- Insulates a live brass screw from the metal beam that holds it. The screw anchors a hot memory wire in a walking machine.
- Datum: the beam's outer face, on the axis of its 5.0 mm hole. The beam is 3 mm thick.
- The M3 screw turns in this part to trim the wire. Its collar begins 4.2 mm inward of the datum and must be free to move 1.2 mm each way.
- The screw's thread ends 9.3 mm outward of the datum at mid-trim. A solder tag (5.6 mm across, 0.3 mm thick) and an M3 nut (2.4 mm high) lock it there.
- The wire pulls 16 N inward along the screw and 12 N across it.
- 5 V between screw and beam; the wire reaches about 110 °C.
- Eight a year.

The part has to insulate, hold a fine thread and stay firm beside a hot wire. Phenolic laminate does all three and turns from rod without a mould.

The pull is inward, so I put a 9 mm flange on the beam's outer face. The flange carries the load, and the glue only stops the bush from turning. A 4.95 mm spigot leaves 0.05 mm for that glue. It is 3 mm long and ends flush with the beam's inner face, which leaves the screw's collar its 1.2 mm of travel.

The flange is 5.5 mm thick. With the spigot, that gives 8.5 mm of M3 thread. It cannot be much thicker: tag and nut end at 8.2 mm, and with the screw trimmed fully inward its tip is at 8.1 mm. The flange also holds the live tag 5.5 mm away from the beam.

CAD program (CadQuery, mm):

```python
"""Anchor bush. Insulates the end of a lift wire from its beam; z = 0 is the beam's outer face."""

import cadquery as cq

PLATE = 3  # the beam's thickness, and so the spigot's length
EDGE = 0.3  # lead-in chamfers
ANCHOR_HOLE, GLUE_PLAY = 5, 0.05
ANCHOR_D, ANCHOR_L = 9, 5.5
STUD_D = 3

spigot = (ANCHOR_HOLE - GLUE_PLAY) / 2
bush = (
    cq.Workplane("XY")
    .circle(ANCHOR_D / 2)
    .extrude(ANCHOR_L)
    .edges("%CIRCLE")
    .chamfer(EDGE)
    .faces("<Z")
    .workplane()
    .circle(spigot)
    .extrude(PLATE)
    .faces("<Z")
    .edges()
    .chamfer(EDGE)
    .faces(">Z")
    .workplane()
    .hole(STUD_D)
)

result = bush
```
